- Inside a toy, one part is to hold the battery cell down and carry the circuit board above it.
- Datum: the tops of two chassis bosses, z = 0. The plan origin is the cell's middle, with the cell along y.
- Bosses: 4.8 mm across at x = ±12, with 1.85 mm pilot holes.
- Cell: 14.5 mm across and 52 mm long, 15 g, its axis at z = 0.8. It rests in a cradle and has end stops.
- Board: 62 mm along y, 24 mm wide, 1.2 mm thick, underside at z = 15.8. Screw holes of 2.7 mm at (0, ±13). Locating holes of 1.9 mm at (-5.2, 13) and (5.2, -13).
- A push switch on the board at (2, 0) takes 50 N from a thumb. The button has only 0.6 mm of room, so the board's place matters.
- Dry, indoors, dropped at times. 200,000 a year.

A bridge over the cell puts the board on the same two chassis screws that hold the cell.

It is an ABS moulding with 1.2 mm walls. The tunnel is 15 mm wide and its roof is 0.15 mm over the cell, so the cell can't rattle far and isn't squeezed. The bridge is 34 mm long, enough to stand under both board screws.

Two bosses lift the board to z = 15.8. Across each runs a rib 16 mm wide, which reaches over the tunnel's side walls. It takes the thumb's 25 N per boss out to the side walls; without it the thin roof would carry that in bending.

Location goes by shape, not by screws. Cups 1.2 mm deep fit over the chassis bosses with 0.15 mm of play. Two 1.8 mm dowels on opposite corners enter the board's 1.9 mm holes. The switch therefore stands where the button's opening expects it.

The feet are 1.3 mm thick, and everything opens up or down, so the mould needs no slides.

CAD program (FreeCAD, mm):

```python
"""Cell holder. A bridge that holds the cell down and carries the board.

The plan origin is the cell's middle. Heights count from the floor under the toy: the tops of the chassis bosses,
the brief's z = 0, lie at z = 14 here.
"""

from math import radians, tan
import FreeCAD as App
import Part
from FreeCAD import Vector

THIN = 1.2
RIB = 1.0
DRAFT, LONG_DRAFT = 1.0, 0.6
PILOT_D = 1.85
CLEAR_D = 2.7
BOSS_D = 4.8
LEAD_IN = 0.3
FOOT_Z = 14
EAR_T, EAR_SIZE, EAR_CORNER_R = 1.3, 8, 3
CELL_X, CELL_Z, CELL_D, CELL_L, CELL_PLAY = 19, 14.8, 14.5, 52, 0.5  # protected 14500 at its largest
TUNNEL_Z = CELL_Z + CELL_D / 2 + 0.15
HOLDER_Y = 17
HOLDER_FOOT = 12
BOARD_Z = 29.8
BOARD_T = 1.2
BOARD_SCREW_Y = 13
DOWEL_D = 1.8
DOWEL_X = 5.2
BOARD_TOP_Z = BOARD_Z + BOARD_T
SIDES = (1, -1)
HOLDER_FEET = [(CELL_X + s * HOLDER_FOOT, 0) for s in SIDES]
BOARD_SCREWS = [(CELL_X, s * BOARD_SCREW_Y) for s in SIDES]
BOARD_DOWELS = [(CELL_X - s * DOWEL_X, s * BOARD_SCREW_Y) for s in SIDES]


def drafted(long_x, long_y, corner, z0, z1, angle=DRAFT, y=0):
    """An oblong at z0, drawn up or down to z1 and narrowing on the way."""
    inset = abs(z1 - z0) * tan(radians(angle))
    root = oblong(long_x, long_y, corner, z0, y)
    tip = oblong(long_x - 2 * inset, long_y - 2 * inset, corner - inset, z1, y)
    return Part.makeLoft([root, tip], True, True)


def turned(*points):
    """Round sections about z, stacked through the (radius, z) points."""
    sections = []
    for (r0, z0), (r1, z1) in zip(points, points[1:]):
        base, way = Vector(0, 0, z0), Vector(0, 0, 1 if z1 > z0 else -1)
        if r0 == r1:
            sections.append(Part.makeCylinder(r0, abs(z1 - z0), base, way))
        else:
            sections.append(Part.makeCone(r0, r1, abs(z1 - z0), base, way))
    solid = sections[0]
    for section in sections[1:]:
        solid = solid.fuse(section)
    return solid


def oblong(long_x, long_y, corner, z, y=0):
    """The outline of a rectangle with round corners."""
    dx, dy = long_x / 2 - corner, long_y / 2 - corner
    centres = [(dx, dy), (-dx, dy), (-dx, -dy), (dx, -dy)]
    arcs = [
        Part.makeCircle(corner, Vector(cx, y + cy, z), Vector(0, 0, 1), 90 * i, 90 * (i + 1))
        for i, (cx, cy) in enumerate(centres)
    ]
    edges = []
    for arc, following in zip(arcs, arcs[1:] + arcs[:1]):
        start, end = arc.valueAt(arc.LastParameter), following.valueAt(following.FirstParameter)
        edges += [arc, Part.makeLine(start, end)]
    return Part.Wire(edges)


def placed(shape, places):
    return [shape.translated(Vector(x, y, 0)) for x, y in places]


def posts(places, d, root_z, tip_z, angle=DRAFT):
    """Round bosses, d across at the tip and wider toward the root."""
    root_r = d / 2 + abs(tip_z - root_z) * tan(radians(angle))
    return placed(turned((root_r, root_z), (d / 2, tip_z)), places)


def holes(places, d, mouth_z, end_z, lead_in=0, angle=0):
    """Holes with a chamfer at the mouth; an angle narrows them toward the end."""
    way, end_r = (1 if end_z > mouth_z else -1), d / 2 - abs(end_z - mouth_z) * tan(radians(angle))
    mouth = [(d / 2 + lead_in, mouth_z), (d / 2, mouth_z + way * lead_in)] if lead_in else [(d / 2, mouth_z)]
    return placed(turned(*mouth, (end_r, end_z)), places)


def pilots(places, mouth_z, end_z):
    """Cored holes for tapping screws."""
    return holes(places, PILOT_D, mouth_z, end_z, LEAD_IN, LONG_DRAFT)


def cell_tunnel():
    return drafted(CELL_D + CELL_PLAY, CELL_L, 0.5, FOOT_Z, TUNNEL_Z)


top_z, inner = TUNNEL_Z + THIN, CELL_D + CELL_PLAY
bosses, dowels, feet = ([(x - CELL_X, y) for x, y in places] for places in (BOARD_SCREWS, BOARD_DOWELS, HOLDER_FEET))

holder = drafted(inner + 2 * THIN, 2 * HOLDER_Y, 0.5, FOOT_Z, top_z)
holder = holder.fuse(drafted(2 * HOLDER_FOOT + 7, EAR_SIZE, EAR_CORNER_R, FOOT_Z, FOOT_Z + EAR_T)).removeSplitter()
holder = holder.cut(cell_tunnel())
ribs = [drafted(inner + 1, RIB + 0.1, 0.3, top_z, BOARD_Z, LONG_DRAFT, y) for _, y in bosses]
holder = holder.multiFuse(posts(bosses, BOSS_D, top_z, BOARD_Z) + ribs).removeSplitter()
for hole in pilots(bosses, BOARD_Z, top_z):
    holder = holder.cut(hole)

# Two cups locate it on the chassis's bosses, and two dowels the board on it
holder = holder.multiFuse(posts(feet, BOSS_D + 2 * RIB + 0.1, FOOT_Z, FOOT_Z - THIN)).removeSplitter()
for hole in holes(feet, BOSS_D + 0.15, FOOT_Z - THIN, FOOT_Z, LEAD_IN):
    holder = holder.cut(hole)
for hole in holes(feet, CLEAR_D, FOOT_Z, FOOT_Z + EAR_T):
    holder = holder.cut(hole)
holder = holder.multiFuse(posts(dowels, DOWEL_D + 0.8, top_z, BOARD_Z)).removeSplitter()
r, tip_z = DOWEL_D / 2, BOARD_TOP_Z + 2 * LEAD_IN
pin = turned((r, BOARD_Z), (r, tip_z - LEAD_IN), (r - LEAD_IN, tip_z))
holder = holder.multiFuse(placed(pin, dowels)).removeSplitter()

result = holder
Part.show(result)
```
